- Base for the 48 V power electronics in a tow tractor's rear box; it also has to carry their heat away.
- Datum: the middle of the tray's place on the 10 mm steel deck.
- Room: 480 to each side, 118 to the front, 114 to the rear.
- Units, width x depth: inverter 200 x 210, converter 80 x 190, steering drive 80 x 170, contactor 50 x 96, distribution block 50 x 84. Their 4 mm feet take M5 x 10 screws.
- The inverter gives off about 200 W at full power.
- Four M8 standoffs, 306 to each side and 96 to front and rear, screw through into the deck and carry a second tray.
- An 80 mm cable seal passes through deck and tray, 30 right of and 4 ahead of the middle.
- Two 60 mm cable seals lie flush in the deck, 348 to each side and 60 behind the middle. The nearest of their cables rises 324 from the middle.
- 100 a year.

Heat decides the material: 5052 aluminium spreads the inverter's 200 W over the whole tray and into the steel deck it lies on. At 8 mm it is also thick enough for threads, since the M5 x 10 screws reach 6 mm into it. No nuts are needed under a plate that lies flat.

It measures 640 × 220. The depth takes the 210 inverter and stays inside the box. The ends lap 2 mm over the rims of the flush deck seals and stay 4 mm clear of the nearest cable. Along the length, the steering drive and converter stand on the right, then comes the 80 mm cable hole, then the inverter, with contactor and distribution block one behind the other at the left end. The hole thus sits beside the inverter, and the motor cables stay short.

The sixteen M5 holes are tapped; the four standoff holes are 9 mm, for clearance. All are in one laser-cut blank with no bends. It stays uncoated, so the units' feet touch bare metal.

The model, in CadQuery:

```python
"""Power tray.

The origin is on the floor under the tractor's rear axle; x points to the tractor's left, y to the rear and z up.
The brief's datum, the middle of the tray's place on the deck, lies at (0, 175, 460).
"""

import cadquery as cq

SIDES = (1, -1)
CLEAR = {3: 3.4, 4: 4.5, 5: 5.5, 6: 6.6, 8: 9, 10: 11, 12: 13.5, 16: 17.5}  # clearance holes


def four(a, b):
    return [(i * a, j * b) for i in SIDES for j in SIDES]


REAR_DECK = 460
MOTOR_HOLE = (-30, 171)
TRAY_HALF = 320
TRAY_Y = (65, 285)
TRAY_T = 8
UNITS = {
    "Distribution block": ((270, 115), 84, 50),
    "Contactor": ((270, 215), 96, 50),
    "Inverter": ((125, 175), 210, 200),
    "Converter": ((-135, 175), 190, 80),
    "Steering drive": ((-240, 175), 170, 80),
}


def unit_holes(name):
    _, length, width = UNITS[name]
    return [(x, s * (length / 2 - 7)) for x in ((0,) if width <= 60 else (width / 2 - 10, 10 - width / 2)) for s in SIDES]


def unit_screws(*names):
    return [(UNITS[name][0][0] + x, UNITS[name][0][1] + y) for name in names for x, y in unit_holes(name)]


TRAY_PILLARS = [(x, sum(TRAY_Y) / 2 + y) for x, y in four(306, 96)]
POWER_SCREWS = unit_screws(*UNITS)
MOTOR_TRANSIT = 80

tray = (
    cq.Workplane("XY", origin=(0, sum(TRAY_Y) / 2, REAR_DECK))
    .rect(2 * TRAY_HALF, TRAY_Y[1] - TRAY_Y[0])
    .extrude(TRAY_T)
    .edges("|Z")
    .fillet(8)
    .faces(">Z")
    .workplane(origin=(0, 0, 0))
    .pushPoints(TRAY_PILLARS)
    .hole(CLEAR[8])
    .pushPoints(POWER_SCREWS)
    .hole(5)
    .pushPoints([MOTOR_HOLE])
    .hole(MOTOR_TRANSIT)
)

result = tray
```
